- Joins a push rod to the underside of a robot's head, as the inner half of a ball joint.
- Datum: the ball's centre and its screw axis.
- The rod's race is bored 7.06 mm and is 2.2 mm wide. It should swing about 43° from square.
- The seat is a flat plastic face 6.5 mm from the centre, with an M2 insert 4 mm long. A saddle there locates a foot 4 mm across.
- An M2 x 14 pan head screw, head 4 mm, goes in from the far side.
- Side load on the ball: up to 45 N.
- Runs dry, indoors. Six in each product, 60,000 a year.

A 7 mm ball, its neck and its foot share one axis, so the part is turned complete from 303 stainless bar, which cuts freely and needs no plating on the running surface.

The bore is 2.1 mm for the M2 screw. That allows a neck of 3.1 mm, and the thin neck is what gives the joint its 43°. From the screw's seat to the foot is 10 mm, so a 14 mm screw fills the insert.

The neck is the weak section: 45 N at 3.43 mm gives 154 N mm on a tube of 3.1 by 2.1 mm, about 67 MPa. A 0.5 mm radius eases it into ball and foot. At the seat, 45 x 6.5 / 2 = 146 N of clamping is the least that keeps the 4 mm foot from tipping over its edge, which is 71 MPa in an M2 screw.

The model, in FreeCAD:

```python
"""Upper ball."""

import math
import FreeCAD as App
import Part
from FreeCAD import Vector

BALL_D = 7
BALL_NECK = 3.1
BALL_BORE = 2.1
BALL_FOOT = 4
BALL_TOP = 3.5
UPPER_STAND = 6.5
BALL_GROOVE, BALL_LEAD_IN = 0.5, 0.2  # radius of the neck, and chamfer of the bore
GROOVE_AT = Vector(BALL_NECK / 2 + BALL_GROOVE, 0, -math.sqrt((BALL_D / 2 + BALL_GROOVE) ** 2 - (BALL_NECK / 2 + BALL_GROOVE) ** 2))
X = Vector(1, 0, 0)
stand = UPPER_STAND

shoulder = Vector(BALL_NECK / 2, 0, math.sqrt(BALL_D**2 - BALL_NECK**2) / 2)
waist = GROOVE_AT * (BALL_D / 2 / GROOVE_AT.Length)
foot = Vector(BALL_FOOT / 2, 0, GROOVE_AT.z - math.sqrt(BALL_GROOVE**2 - (GROOVE_AT.x - BALL_FOOT / 2) ** 2))

outline = Part.makePolygon([
    shoulder,
    Vector(BALL_NECK / 2, 0, BALL_TOP),
    Vector(BALL_BORE / 2 + BALL_LEAD_IN, 0, BALL_TOP),
    Vector(BALL_BORE / 2, 0, BALL_TOP - BALL_LEAD_IN),
    Vector(BALL_BORE / 2, 0, -stand),
    Vector(BALL_FOOT / 2, 0, -stand),
    foot,
])
groove = Part.Arc(foot, GROOVE_AT - X * BALL_GROOVE, waist).toShape()
sphere = Part.Arc(waist, Vector(BALL_D / 2, 0, 0), shoulder).toShape()
profile = Part.Face(Part.Wire(outline.Edges + [groove, sphere]))
ball = Part.makeSolid(profile.revolve(Vector(0, 0, 0), Vector(0, 0, 1), 360))

result = ball
Part.show(result)
```
